This plate hangs a 32 kg wafer robot in a tool's deck. Datum: the robot's vertical axis and the deck's top face.

- Deck: round opening of 254 mm, 270 mm square free. It takes M6 screws at (±70, −111), 7 mm holes at (±114.5, −120) and M8 levelling screws at (±102, −109) that bear on it.
- A 163 mm column slides through the middle and mustn't touch.
- Three uprights end 2 mm below the datum face. Towards −45° one has M5 threads 90 mm out and ±42.6 across, and 5 mm dowels 90 out and ±33 across. Posts at 18° and 192° have an M4 thread 102.5 out, 10.4 across and 115.5 out, 2.6 across, and a 5 mm dowel 105.3 and 106 out.
- A sheet-metal shell of 246.2 mm bore, around the uprights, must be centred.

Cleanroom; hands touch the edges. 300 a year.

The plate has to reach the deck outside a round opening, but only on the side with the screws. So it is 254 mm wide with two square corners there, and a half circle of 127 mm radius opposite.

It is milled from 6061 plate, 23.5 mm thick without its spigot, and black anodised; 300 a year wouldn't repay a casting pattern. The underside comes first, with the two blind dowel holes for the upright at −45°. The bore and the uprights' other holes, which go right through, follow in one set-up. In that set-up a double-angle cutter also reaches down through the bore and breaks its lower edge.

The 166 mm bore leaves 1.5 mm round the column. A spigot of 245.9 mm, 2 mm deep, centres the shell and also lands on the uprights. Of the two dowel holes at −45°, one is reamed to 5.02 mm and locates; the other is 5.2 mm and only stops rotation, so a small pitch error doesn't matter. The M6, M5 and M4 heads are sunk. The plate's outer rims and the bore's upper edge have 0.5 mm chamfers, and the mouths of the deck's holes and of the sunk heads 0.3 mm. Hands also meet the spigot's outer edge, the bore's lower edge, the upper mouths of the posts' dowel holes and both mouths of the M8 holes. Left sharp, these could cut, so they are broken by 0.3 mm too. The spigot keeps its full diameter over 1.7 mm of its depth, to centre the shell.

The model, in build123d:

```python
"""Flange."""

from math import cos, radians, sin
from build123d import *

PITCH = {1.6: 0.35, 2: 0.4, 2.5: 0.45, 3: 0.5, 4: 0.7, 5: 0.8, 6: 1, 8: 1.25}
CLEARANCE = {1.6: 1.8, 2: 2.4, 2.5: 2.9, 3: 3.4, 4: 4.5, 5: 5.5, 6: 6.6}
COUNTERBORE = {2.5: 5.2, 3: 6.1, 4: 7.5, 5: 9.5, 6: 10.5}
FREE = 0.02
EASY = 0.1  # play of a dowel that only clocks a piece; twice as much where its mate is drilled in a jig
EDGE = 0.5  # broken edges and lead-ins


def pair(x, y):
    return [(x, -y), (x, y)]


def grid(xs, ys):
    return [(x, y) for x in xs for y in ys]


def moved(points, dx=0, dy=0, angle=0):
    c, s = cos(radians(angle)), sin(radians(angle))
    return [(dx + x * c - y * s, dy + x * s + y * c) for x, y in points]


FLANGE_R = 127
FLANGE_T = 23.5
FLANGE_BORE = 166
FLANGE_SPIGOT = 2
FLANGE_CORNER = 1
DECK_HOLES, LEVELLERS, DECK_BOLTS = grid((-114.5, 114.5), [-120]), grid((-102, 102), [-109]), grid((-70, 70), [-111])
DECK_HOLE_D, MOUTH_EDGE = 7, 0.3
SHELL_R = 124
SHELL_T = 0.91
INSIDE_R = SHELL_R - SHELL_T - 0.02
END_R = INSIDE_R - 0.12  # of the spigot, which slides into the shell
SPINE_ANGLE, SEAM_ANGLE, POST_ANGLE = -45, 18, 192
SEAM_POST_SCREW = (102.5, 10.4)
SEAM_POST_DOWEL = (105.3, 0)
CABLE_POST_SCREW = (115.5, 2.6)
CABLE_POST_DOWEL = (106, 0)
SPINE_SCREWS, SPINE_DOWELS = pair(90, 42.6), pair(90, 33)
DOWN = (Align.CENTER, Align.CENTER, Align.MAX)


def at(way, level, points):
    """Places on the face at that level which looks that way, each with its z out of the face."""
    k = "xyz".index(way[1])
    normal = [float(way[0] + "1") * (i == k) for i in range(3)]
    return [Plane(origin=(*p[:k], level, *p[k:]), z_dir=normal).location for p in points]


def drilled(places, d, depth):
    with Locations(*places):
        Cylinder(d / 2, depth, align=DOWN, mode=Mode.SUBTRACT)


def tapped(places, d, depth, through=False):
    drilled(places, d, depth)
    if not through:
        drilled(places, d - PITCH[d], depth + 2 * PITCH[d])


def reamed(places, d, depth):
    """A blind hole for a pin; the drill goes on beyond the reamer."""
    drilled(places, d, depth)
    drilled(places, round(d - 0.2, 1), depth + 0.6)


def broken(places, d, size):
    """The chamfer at a hole's mouth."""
    with Locations(*places):
        Cone(d / 2 - size, d / 2 + size, 2 * size, align=DOWN, mode=Mode.SUBTRACT)


def bored(places, d, depth):
    """A seat with its lead-in."""
    drilled(places, d, depth)
    broken(places, d, EDGE)


def counterbored(places, d, depth, sink):
    drilled(places, CLEARANCE[d], depth)
    drilled(places, COUNTERBORE[d], sink)


def rim(part, level):
    """The outer edges of the face at that height."""
    return part.faces().filter_by(Plane.XY).filter_by_position(Axis.Z, level - 0.01, level + 0.01).sort_by(SortBy.AREA)[-1].outer_wire().edges()


def frame_holes(way, level, depth, sinks):
    """Holes for the screws of the spine (the upright at -45 degrees) and the two posts, and for the posts' dowels."""
    counterbored(at(way, level, moved(SPINE_SCREWS, angle=SPINE_ANGLE)), 5, depth, sinks[0])
    counterbored(at(way, level, POST_SCREWS), 4, depth, sinks[1])
    drilled(at(way, level, POST_DOWELS), 5 + FREE, depth)


POST_SCREWS = moved([SEAM_POST_SCREW], angle=SEAM_ANGLE) + moved([CABLE_POST_SCREW], angle=POST_ANGLE)
POST_DOWELS = moved([SEAM_POST_DOWEL], angle=SEAM_ANGLE) + moved([CABLE_POST_DOWEL], angle=POST_ANGLE)
TOP_MOUTHS = [(DECK_HOLES, DECK_HOLE_D), (DECK_BOLTS, COUNTERBORE[6]), (moved(SPINE_SCREWS, angle=SPINE_ANGLE), COUNTERBORE[5]), (POST_SCREWS, COUNTERBORE[4]),
              (POST_DOWELS, 5 + FREE), (LEVELLERS, 8)]
UNDER_MOUTHS = [(DECK_HOLES, DECK_HOLE_D), (DECK_BOLTS, CLEARANCE[6]), (LEVELLERS, 8)]

with BuildPart() as flange:
    with BuildSketch() as plan:
        with BuildLine():
            Polyline((-FLANGE_R, 0), (-FLANGE_R, -FLANGE_R), (FLANGE_R, -FLANGE_R), (FLANGE_R, 0))
            ThreePointArc((FLANGE_R, 0), (0, FLANGE_R), (-FLANGE_R, 0))
        make_face()
        fillet(plan.vertices().group_by(Axis.Y)[0], FLANGE_CORNER)
    extrude(amount=FLANGE_T)
    chamfer(rim(flange, 0) + rim(flange, FLANGE_T), EDGE)
    Cylinder(END_R, FLANGE_SPIGOT, align=DOWN)  # centres the shell
    chamfer(rim(flange, -FLANGE_SPIGOT), MOUTH_EDGE)
    bored(at("+z", FLANGE_T, [(0, 0)]), FLANGE_BORE, FLANGE_T + FLANGE_SPIGOT)
    broken(at("-z", -FLANGE_SPIGOT, [(0, 0)]), FLANGE_BORE, MOUTH_EDGE)  # the bore's lower edge
    drilled(at("+z", FLANGE_T, DECK_HOLES), DECK_HOLE_D, FLANGE_T)
    counterbored(at("+z", FLANGE_T, DECK_BOLTS), 6, FLANGE_T, 6.5)
    tapped(at("+z", FLANGE_T, LEVELLERS), 8, FLANGE_T, through=True)
    frame_holes("+z", FLANGE_T, FLANGE_T + FLANGE_SPIGOT, (5.3, 8))
    dowels = at("-z", -FLANGE_SPIGOT, moved(SPINE_DOWELS, angle=SPINE_ANGLE))
    reamed(dowels[:1], 5 + FREE, 10)
    drilled(dowels[1:], 5 + 2 * EASY, 10)
    for way, level, mouths in (("+z", FLANGE_T, TOP_MOUTHS), ("-z", 0, UNDER_MOUTHS)):
        for places, d in mouths:
            broken(at(way, level, places), d, MOUTH_EDGE)

result = flange.part
```
